One frame has to keep a burette's piston drive and its valve in line; 1,500 are built a year. The datum is the burette's axis at the frame's top face. On top sit the burette's neck (54 mm across, four M3 screws at 20.3 mm radius) and, 61 mm behind, a valve with two M4 screws, 22 mm before and 24 mm behind its shaft, which runs in a 10 mm bush. A base plate lies 151 mm below, with M4 screws 68 x 100 mm apart, centred 33 mm behind the axis. In between, on the axis, come a NEMA 17 stepper 40 mm long, an 18 mm coupling, a 22 mm bearing cartridge, and a carriage 78 mm wide. The carriage's 16 mm bushes slide 52 mm on two 10 mm rods, 56 mm apart. On the carriage stand the flanges of nut and pushrod, 32 mm across, and the pushrod goes on up through the neck. The valve's 37 mm motor hangs 54 mm behind the axis, 38 to 98 mm down. The motor's bracket is held at the back by four M3 screws, 86 mm apart, 48 and 58 mm down. Two optical limit switches for the carriage sit at the front right, 13.5 and 67.4 mm down, each on two M3 screws 19.5 mm apart. Two circuit boards hang on the right side. The screw pushes with up to 250 N.

Everything here depends on alignment, so I want one piece whose bores can be cut in one set-up. An aluminium extrusion gives two 6 mm walls joined by three shelves, and is sawn to 120 mm. Neck register, bearing bore, rod holes and valve bush then share one clamping.

The shelves' spacing follows from what lies between them. There are 20 mm for the coupling, and 68 mm for the 16 mm bushes and their 52 mm of travel. The walls stand 80 mm apart inside, 1 mm clear of the carriage on each side.

The bearing shelf is 9.2 mm thick. At 250 N on an 80 mm span, its section beside the bore sees about 250 x 80 / 4 / 550 = 9 MPa. Behind the bearing it is cut away 40 mm wide for the valve's motor.

Holes of 8 mm through the upper shelves let a long key reach the stepper's screws. Toes at the foot take the base plate's screws.

The part in build123d (millimetres):

```python
"""Drive frame. It stands upright with the burette's axis as z; z = 0 is the bench, 162.2 mm below the frame's top face, and y points to the rear.
BURETTE, VALVE and the boards' planes have x and y from the machine's own origin."""

import math
from build123d import *

def slope(degrees):
    return math.tan(math.radians(degrees))


def polar(radius, degrees, centre=(0, 0)):
    return centre[0] + radius * math.cos(math.radians(degrees)), centre[1] + radius * math.sin(math.radians(degrees))


def corners(across, along, centre=(0, 0)):
    return [(centre[0] + i * across / 2, centre[1] + j * along / 2) for i in (-1, 1) for j in (-1, 1)]


WALL = 2.8
CLEAR = {3: 3.4, 4: 4.5, 5: 5.5, 6: 6.6}
PITCH = {3: 0.5, 4: 0.7, 5: 0.8, 6: 1}
POINT = slope(31)  # length of a drill's point for each mm of its radius
FOOT_H, BASE_T = 8, 3.04
FLOOR = FOOT_H + BASE_T
RECESS = 165
BURETTE = (-65, 75)
VALVE = (-65, 136)
FRAME_HALF, FRAME_WALL, FRAME_Y, FRAME_TOE = 46, 6, (-27, 93), (30, 7)
FRAME_TOP = RECESS - WALL
MOTOR_SHELF, BEARING_SHELF, TOP_SHELF = (52, 57), (77, 86.2), (FRAME_TOP - 8, FRAME_TOP)
FRAME_SCREWS = corners(68, 100, (0, 33))
STEPPER_SCREWS, MOTOR_PILOT = corners(31, 31), 22.1  # NEMA 17
VALVE_BUSH = (6, 10, 6)
RODS, ROD_D = [(-28, 0), (28, 0)], 10
TOP_BORE, ACCESS_D, MOTOR_GAP = 33, 8, (20, 34)
VALVE_Y = VALVE[1] - BURETTE[1]
ROD_SCREW_Z, CARTRIDGE_SCREW_Z = TOP_SHELF[0] + 3.2, BEARING_SHELF[1] - 3.6
STROKE = 50
OVERRUN = 1
TAKE_UP = 0.4  # each fill goes this far below zero, and comes back before the valve turns to dose
CARTRIDGE_D = 22
CARRIAGE, CARRIAGE_TOP = (78, 34, 8), TOP_SHELF[0] - STROKE - OVERRUN
CARRIAGE_Z = CARRIAGE_TOP - CARRIAGE[2]
VANE_H = 3
FORK_HOLES = (-9.75, 9.75)
LIMIT_X, LIMITS_Z = FRAME_HALF - FRAME_WALL / 2, (CARRIAGE_Z - TAKE_UP, CARRIAGE_Z + VANE_H + STROKE + OVERRUN / 2)  # the upper switch trips midway between the stroke's end and the stop
NECK_D = 54
NECK_SEAT = 1.5
NECK_Z, NECK_REGISTER = FRAME_TOP - NECK_SEAT, NECK_D + 0.06
NECK_SCREWS = [polar(20.3, a) for a in (0, 90, 180, 270)]
VALVE_EARS = [(0, -22), (0, 24)]
GEAR_FACE = 124
VALVE_BRACKET_Z = (GEAR_FACE - 10, GEAR_FACE - 20)
STANDOFF = 8
POWER_BOARD = (82, 58)
DRIVER_BOARD = (104, 62)
INPUT_BOARD = (70, 38)
BOARD_X = BURETTE[0] + FRAME_HALF + STANDOFF
POWER_AT = Plane((BOARD_X, 122, 47), (0, 1, 0), (1, 0, 0))
DRIVER_AT = Plane((BOARD_X, 114, 119), (0, 1, 0), (1, 0, 0))
POWER_HOLES, DRIVER_HOLES, INPUT_HOLES = (corners(w - 8, h - 8) for w, h in (POWER_BOARD, DRIVER_BOARD, INPUT_BOARD))


def outline(points, plane=Plane.XY):
    """A sketch through these corners; a third number rounds its corner."""
    with BuildSketch(plane) as sketch:
        Polygon(*[p[:2] for p in points], align=None)
        for p in points:
            if len(p) > 2:
                fillet(sketch.vertices().sort_by_distance((p[0], p[1], 0))[0], p[2])
    return sketch.sketch


def oblong(x0, x1, y0, y1, z=0, r=0):
    return outline([(*p, r) if r else p for p in ((x0, y0), (x1, y0), (x1, y1), (x0, y1))], Plane.XY.offset(z))


def peg(at, d, z0, z1, draft=0, mode=Mode.ADD):
    """An upright round, d across at z0, that narrows toward z1 by its draft."""
    ends = sorted([(z0, d / 2), (z1, d / 2 - abs(z1 - z0) * slope(draft))])
    with Locations((at[0], at[1], (z0 + z1) / 2)):
        if draft:
            Cone(ends[0][1], ends[1][1], abs(z1 - z0), mode=mode)
        else:
            Cylinder(d / 2, abs(z1 - z0), mode=mode)


def slab(x0, x1, y0, y1, z0, z1, draft=0, r=0, mode=Mode.ADD):
    """An upright block with these sides at z0, that narrows toward z1 by its draft."""
    less = abs(z1 - z0) * slope(draft)
    if draft:
        loft([oblong(x0, x1, y0, y1, z0, r), oblong(x0 + less, x1 - less, y0 + less, y1 - less, z1, r and r - less)], ruled=True, mode=mode)
    else:
        extrude(oblong(x0, x1, y0, y1, min(z0, z1), r), abs(z1 - z0), dir=(0, 0, 1), mode=mode)


def holes(places, d, z0, z1, draft=0):
    for at in places:
        peg(at, d, z0, z1, draft, Mode.SUBTRACT)


def drilled(at, way, d, depth):
    """A hole from a point along a direction, ending in the drill's point."""
    bit = Solid.revolve(Face(Wire.make_polygon([(0, 0, 0), (d / 2, 0, 0), (d / 2, 0, depth), (0, 0, depth + d / 2 * POINT)])), 360, Axis.Z)
    add(Plane(at, z_dir=way).location * bit, mode=Mode.SUBTRACT)


def tapped(at, way, d, depth):
    """A blind thread, with its core hole three pitches deeper."""
    drilled(at, way, d - PITCH[d], depth + 3 * PITCH[d])
    add(Solid.make_cylinder(d / 2, depth, Plane(at, z_dir=way)), mode=Mode.SUBTRACT)


def across(at, way, d, depth):
    add(Solid.make_cylinder(d / 2, depth, Plane(at, z_dir=way)), mode=Mode.SUBTRACT)


def frame_section():
    """The extruded profile: two walls with toes, and shelves for motor, bearings and neck."""
    out, inner, toe = FRAME_HALF, FRAME_HALF - FRAME_WALL, FLOOR + FRAME_TOE[1]
    half = [(FRAME_TOE[0], FLOOR), (out, FLOOR), (out, FRAME_TOP), (0, FRAME_TOP), (0, MOTOR_SHELF[0]), (inner, MOTOR_SHELF[0]), (inner, toe), (FRAME_TOE[0], toe)]
    loop = half[4:] + half[:3]
    rim = loop[1:] + [(-x, z) for x, z in loop[:0:-1]]
    return rim, [[(-inner, a), (inner, a), (inner, b), (-inner, b)] for a, b in ((MOTOR_SHELF[1], BEARING_SHELF[0]), (BEARING_SHELF[1], TOP_SHELF[0]))]


def frame_side_holes():
    """The frame's threads that open sideways or down: place, direction, size and depth."""
    boards = [plane.from_local_coords(at) for plane, places in ((POWER_AT, POWER_HOLES), (DRIVER_AT, DRIVER_HOLES)) for at in places]
    through = [((FRAME_HALF, p.Y - BURETTE[1], p.Z), (-1, 0, 0), 3, FRAME_WALL) for p in boards]
    through += [((side * FRAME_HALF, 0, ROD_SCREW_Z), (-side, 0, 0), 4, FRAME_HALF - RODS[1][0] - 4) for side in (-1, 1)]
    through += [((0, FRAME_Y[0], CARTRIDGE_SCREW_Z), (0, 1, 0), 4, -FRAME_Y[0] - CARTRIDGE_D / 2 + 1)]
    through += [((*at, FLOOR), (0, 0, 1), 4, FRAME_TOE[1]) for at in FRAME_SCREWS]
    blind = [((LIMIT_X, FRAME_Y[0], z + k), (0, 1, 0), 3, 6.5) for z in LIMITS_Z for k in FORK_HOLES]
    blind += [((side * LIMIT_X, FRAME_Y[1], z), (0, -1, 0), 3, 6.5) for side in (-1, 1) for z in VALVE_BRACKET_Z]
    return through, blind


rim, windows = frame_section()
front = Plane.XZ.offset(-FRAME_Y[0])
with BuildPart() as frame:
    extrude(outline(rim, front), FRAME_Y[1] - FRAME_Y[0], dir=(0, 1, 0))
    for window in windows:
        extrude(outline(window, front), FRAME_Y[1] - FRAME_Y[0], dir=(0, 1, 0), mode=Mode.SUBTRACT)
    holes([(0, 0)], NECK_REGISTER, NECK_Z, FRAME_TOP)
    holes([(0, 0)], TOP_BORE, *TOP_SHELF)
    holes([(0, 0)], CARTRIDGE_D, *BEARING_SHELF)
    holes([(0, 0)], MOTOR_PILOT, *MOTOR_SHELF)
    holes(RODS, ROD_D, BEARING_SHELF[0], FRAME_TOP)
    holes(STEPPER_SCREWS, CLEAR[3], *MOTOR_SHELF)
    holes(STEPPER_SCREWS, ACCESS_D, BEARING_SHELF[0], FRAME_TOP)
    holes(NECK_SCREWS, 3, *TOP_SHELF)
    holes([(0, VALVE_Y)], VALVE_BUSH[1], *TOP_SHELF)
    holes([(x, VALVE_Y + y) for x, y in VALVE_EARS], 4, *TOP_SHELF)
    slab(-MOTOR_GAP[0], MOTOR_GAP[0], MOTOR_GAP[1], FRAME_Y[1], *BEARING_SHELF, mode=Mode.SUBTRACT)
    through, blind = frame_side_holes()
    for hole in through:
        across(*hole)
    for hole in blind:
        tapped(*hole)

result = frame.part
```
